- Near long wall of a table-top machine that squeezes a breathing bag. Datum: middle of its length x = 0, table z = 0.
- End plates, 4 mm thick, inner faces at x ±91, and two cross plates, inner faces at x ±5.5, meet its inside. Their 20 mm tall ears pass through it and hook down behind it; necks start at z 48 and 188 (ends), 48 and 98 (cross).
- A slider 6 x 38 mm, centred at x 12.65, z 45, passes through; a bar and a spring lie above it, up to z 76.9.
- An 8 mm arm at x = 0 pivots 38.5 mm inside the wall at z 109, and must stop against it when 18° open.
- Lugs 5 mm high (z 229 to 234) drop in beside the end plates and slide outward.
- The 138 mm bag bulges between walls 137 mm apart, above z 145.
- A gate presses on the outer face round the slider at each breath: with 223 N at the end of the deepest one at 40 cmH2O, half of that in an ordinary one, and 335 N when the relief valve opens at 60 cmH2O. Its lip reaches round the wall's lower edge at x 10 to 21, and dips to z 1.7 when the gate is pressed down.
- The mechanism must stay visible. 100 a year.

The wall must be clear and full of accurate slots, so it is laser-cut from 4 mm acrylic, with no tooling.

Windows 4.3 x 20.45 mm let each ear through; the wall then rises 10 mm and locks. Its own ears hook round the end plates in the same way, so no corner needs glue. L-shaped slots at the top take the lugs under a tooth.

Between two horns that reach z 240, the edge drops to z 145, which leaves room for the bag and for hands. A notch there, 11 mm wide and down to z 134, lets the arm swing out and stops it at 18°. Two feet with a 10 mm arch between them stand on the table.

The gate's force comes back at every breath, and acrylic cracks from sharp corners. The slider slot therefore has a 4 mm radius relief in its loaded corner, and the front cross plate's lower window has 1 mm radii. I estimate 18 MPa there at 223 N, of about 20 allowed for a load that returns with each breath. At the relief valve's 335 N it is 27 MPa: over that limit, though far below the 70 or so at which acrylic breaks, so such breaths must stay rare. This needs a test at both loads.

The model, in CadQuery:

```python
"""Side plate, lying flat: x as in the brief, y up from the table, z outward from the inner face. It passes the gate's force on to both cross plates. The gate covers the slot's relief."""

import cadquery as cq

SHEET = 4  # set to the sheet as measured: all slots follow
PLAY = 0.15  # on each side of a tab in its slot
LENGTH = 190
HEIGHT = 240
END_X = LENGTH / 2 - SHEET  # inner face of an end plate
CROSS_X = 5.5  # inner face of a cross plate
SHELF_TOP = 145
ARCH = 10
FOOT_RAMP = 10
SIDE_FOOT = 25
HORN_TOP, HORN_ROOT, CORNER_R = 27, 46, 6
EAR_R, EAR_OUT, LEAD_IN = 10, 12, 1  # half-round hook ears; the side plates slide up by EAR_R to lock
LOW_EAR_Z, CROSS_EAR_Z, HIGH_EAR_Z = 48, 98, 188
WINDOW_W, WINDOW_H = SHEET + 2 * PLAY, 2 * EAR_R + 3 * PLAY  # where an ear passes a side plate
ARM_NOTCH_Z = 134
LUG_Z, LUG_H = 229, 5  # a neck plate's lower lugs go under a tooth of each side plate and keep it hooked
MOTOR_Z = 45
SLIDER_T = 6
SLIDER_H = 38
SLIDER_X = CROSS_X + SHEET + PLAY
MOTOR_X = SLIDER_X + SLIDER_T  # the slider's other face
SPRING_D = 4.3
SPRING_FITTED = 19
SPRING_X = 7.2
SPRING_SEAT = 2
GUIDE_HEAD = 1
SEAT_Z = LOW_EAR_Z + EAR_R - SPRING_SEAT
SPRING_Z = SEAT_Z + GUIDE_HEAD
SPRING_WALL = SPRING_X - SPRING_D / 2 - 0.2
SLOT_TOP = SPRING_Z + SPRING_FITTED + 1
SLOT_LEFT, SLOT_RIGHT, SLOT_BOTTOM = SLIDER_X - PLAY, MOTOR_X + 2 * PLAY, MOTOR_Z - SLIDER_H / 2 - PLAY  # the slider's way through the side plates
SLOT_RELIEF_R = 4
WINDOW_RELIEF_R = 1


def outline(*corners):
    """A polygon, one sheet thick; a corner with a third number is rounded by that radius."""
    body = cq.Workplane("XY").polyline([c[:2] for c in corners]).close().extrude(SHEET)
    for x, y, r in (c for c in corners if len(c) == 3):
        body = body.edges("|Z").edges(cq.selectors.NearestToPointSelector((x, y, SHEET / 2))).fillet(r)
    return body


def symmetric(*corners):
    """The outline whose right half is given."""
    return outline(*corners, *[(-c[0], *c[1:]) for c in reversed(corners)])


def hook_ear(gap=SHEET + 2 * PLAY, out=EAR_OUT):
    """A half-round ear on a neck of half its height; the mating plate goes into the gap under the neck."""
    centre = gap + out - EAR_R
    return (
        cq.Workplane("XY")
        .moveTo(centre, EAR_R)
        .lineTo(0, EAR_R)
        .lineTo(0, 0)
        .lineTo(gap, 0)
        .lineTo(gap, LEAD_IN - EAR_R)
        .lineTo(gap + LEAD_IN, -EAR_R)
        .lineTo(centre, -EAR_R)
        .threePointArc((centre + EAR_R, 0), (centre, EAR_R))
        .close()
        .extrude(SHEET)
    )


def side_plate_blank():
    """What both side plates have: feet, horns, ears, windows and the slider's slot."""
    half = LENGTH / 2 + PLAY
    plate = symmetric((half - SIDE_FOOT - FOOT_RAMP, ARCH, CORNER_R), (half - SIDE_FOOT, 0, CORNER_R), (half, 0), (half, HEIGHT), (half - HORN_TOP, HEIGHT, CORNER_R),
                      (half - HORN_ROOT, SHELF_TOP, CORNER_R), (CROSS_X, SHELF_TOP), (CROSS_X, ARM_NOTCH_Z))
    for side in (1, -1):
        windows = [(side * (END_X + SHEET / 2), z + WINDOW_H / 2) for z in (LOW_EAR_Z, HIGH_EAR_Z)]
        windows += [(side * (CROSS_X + SHEET / 2), z + WINDOW_H / 2) for z in (LOW_EAR_Z, CROSS_EAR_Z)]
        plate = plate.cut(cq.Workplane("XY").pushPoints(windows).rect(WINDOW_W, WINDOW_H).extrude(SHEET))
        ear = hook_ear().mirror("XZ")
        if side < 0:
            ear = ear.mirror("YZ")
        for z in (LOW_EAR_Z, HIGH_EAR_Z):
            plate = plate.union(ear.translate((side * (END_X - PLAY), z, 0)))
        stop, tooth, mouth = [side * (END_X + PLAY - k * (SHEET + 2 * PLAY)) for k in range(3)]
        plate = plate.cut(outline((stop, LUG_Z - PLAY), (stop, LUG_Z + LUG_H + PLAY), (tooth, LUG_Z + LUG_H + PLAY), (tooth, HEIGHT), (mouth, HEIGHT), (mouth, LUG_Z - PLAY)))
    # the slider's slot joins the rear cross plate's lower window, and leaves room for the bar and the spring above the slider
    left, right, bottom = SLOT_LEFT, SLOT_RIGHT, SLOT_BOTTOM
    return plate.cut(outline((left, bottom), (right, bottom), (right, SLOT_TOP, 1), (SPRING_WALL, SLOT_TOP, 1), (SPRING_WALL, SEAT_Z - PLAY), (CROSS_X - PLAY, SEAT_Z - PLAY),
                             (CROSS_X - PLAY, LOW_EAR_Z), (left, LOW_EAR_Z)))


# a half-round relief in the slot's right wall
slot_relief = (
    cq.Workplane("XY")
    .moveTo(SLOT_RIGHT, SLOT_BOTTOM)
    .threePointArc((SLOT_RIGHT + SLOT_RELIEF_R, SLOT_BOTTOM + SLOT_RELIEF_R), (SLOT_RIGHT, SLOT_BOTTOM + 2 * SLOT_RELIEF_R))
    .close()
    .extrude(SHEET)
)
window_relief = (
    cq.Workplane("XY", origin=(-CROSS_X - SHEET / 2, LOW_EAR_Z + WINDOW_H / 2, 0))
    .rarray(1, WINDOW_H - 2 * WINDOW_RELIEF_R, 1, 2)
    .slot2D(WINDOW_W + 2 * WINDOW_RELIEF_R, 2 * WINDOW_RELIEF_R)
    .extrude(SHEET)
)

result = side_plate_blank().cut(slot_relief).cut(window_relief)
```
